In a steady rest, one stud clamps a slotted brass slide to an iron frame and also serves as the nut for the slide's feed screw. Depths are measured from the face that presses on the slide.

- 0 to 9 mm: the slide, 15.9 mm wide, with a slot 8.5 mm wide whose edge is bevelled 0.3 mm. In working travel the slot's ends come no nearer than 10 mm to the stud's axis.
- 9 to 25 mm: the frame, with an 8.2 mm hole.
- Then a 1.5 mm washer and an M8 nut, 6.8 mm high.
- The M5 x 0.8 feed screw crosses the axis at 4.5 mm depth, along the slot.
- The nut is tightened to 10 Nm, about 6.3 kN, and a careless user may double that. The stud must not turn with it.
- Oil and chips; 6,000 a year.

The cross hole decides the shape. In a round 8 mm shank it would leave 13 mm², or 480 MPa at 6.3 kN. An oblong neck, 8.4 x 12 mm, leaves 40 mm² and about 156 MPa. It also gives the M5 thread 12 mm of length, and its flats stop the stud turning in the slot.

The neck is 8.6 mm deep, 0.4 mm less than the slide, so it never lands on the frame before the slide is clamped. The head is 19 mm across, trimmed to 16 mm to match the slide, and 3.5 mm thick. Its 0.2 mm root radius fits inside the slot's bevel.

At 35 mm long, the stud ends 1.7 mm past the nut. Both mouths of the cross hole are countersunk to lead the screw in.

Head and neck are cold headed in ductile 23MnB4 at 6,000 a year, with little waste. Hardening to class 10.9 covers the peak at the hole's edge when the nut is overtightened.

The model, in FreeCAD:

```python
"""Stud. Origin under the head. Its tapped cross hole is the nut of the adjusting screw."""

from math import hypot
import FreeCAD as App
import Part
from FreeCAD import Vector

SIDE_PLAY = 0.1
FINGER_T = 9
SLOT_W = 8.5
SCREW_D = 5
STUD_D = 8
STUD_L = 35
STUD_CHAMFER = 0.8
STUD_ROOT_R = 0.3
HEAD_D, HEAD_FLATS, HEAD_T, HEAD_EDGE_R, HEAD_ROOT_R = 19, 16, 3.5, 0.5, 0.2
STUD_NECK_W, STUD_NECK_L, STUD_NECK_R = SLOT_W - SIDE_PLAY, 12, 1  # it keys the stud in the slot, and keeps the thread's section beside the cross hole
STUD_NECK_H, CROSS_SINK_D = FINGER_T - 0.4, 5.6
TOL = 1e-4
DOWN = Vector(0, 0, -1)

# Head with rounded rims and two flats
stud = Part.makeCylinder(HEAD_D / 2, HEAD_T)
stud = stud.makeFillet(HEAD_EDGE_R, [e for e in stud.Edges if isinstance(e.Curve, Part.Circle)])
stud = stud.common(Part.makeBox(HEAD_FLATS, 2 * HEAD_D, HEAD_D, Vector(-HEAD_FLATS / 2, -HEAD_D, -HEAD_D / 2)))

# Round neck and shank, with the root fillet between them
for diameter, length in ((hypot(STUD_NECK_W, STUD_NECK_L), STUD_NECK_H), (STUD_D, STUD_L)):
    stud = stud.fuse(Part.makeCylinder(diameter / 2, length, Vector(0, 0, 0), DOWN)).removeSplitter()
root = [
    e for e in stud.Edges
    if isinstance(e.Curve, Part.Circle)
    and abs(e.Curve.Radius - STUD_D / 2) < TOL
    and abs(e.CenterOfMass.z + STUD_NECK_H) < TOL
]
stud = stud.makeFillet(STUD_ROOT_R, root)

# Trim the neck to a rounded rectangle
neck = Part.makeBox(STUD_NECK_W, STUD_NECK_L, FINGER_T, Vector(-STUD_NECK_W / 2, -STUD_NECK_L / 2, -FINGER_T))
neck = neck.makeFillet(STUD_NECK_R, [e for e in neck.Edges if abs(e.CenterOfMass.z + FINGER_T / 2) < TOL])
stud = stud.cut(Part.makeCylinder(HEAD_D / 2, FINGER_T, Vector(0, 0, 0), DOWN).cut(neck)).removeSplitter()
head_root = [
    e for e in stud.Edges
    if abs(e.CenterOfMass.z) < TOL
    and abs(e.CenterOfMass.x) < STUD_NECK_W / 2 + TOL
    and abs(e.CenterOfMass.y) < STUD_NECK_L / 2 + TOL
]
stud = stud.makeFillet(HEAD_ROOT_R, head_root)
stud = stud.makeChamfer(STUD_CHAMFER, [e for e in stud.Edges if abs(e.CenterOfMass.z + STUD_L) < TOL])

# Cross hole, countersunk at 90 degrees on both sides
stud = stud.cut(Part.makeCylinder(SCREW_D / 2, STUD_NECK_L, Vector(0, -STUD_NECK_L / 2, -FINGER_T / 2), Vector(0, 1, 0)))
for way in (1, -1):
    stud = stud.cut(Part.makeCone(CROSS_SINK_D / 2, 0, CROSS_SINK_D / 2, Vector(0, way * STUD_NECK_L / 2, -FINGER_T / 2), Vector(0, -way, 0)))

result = stud
Part.show(result)
```
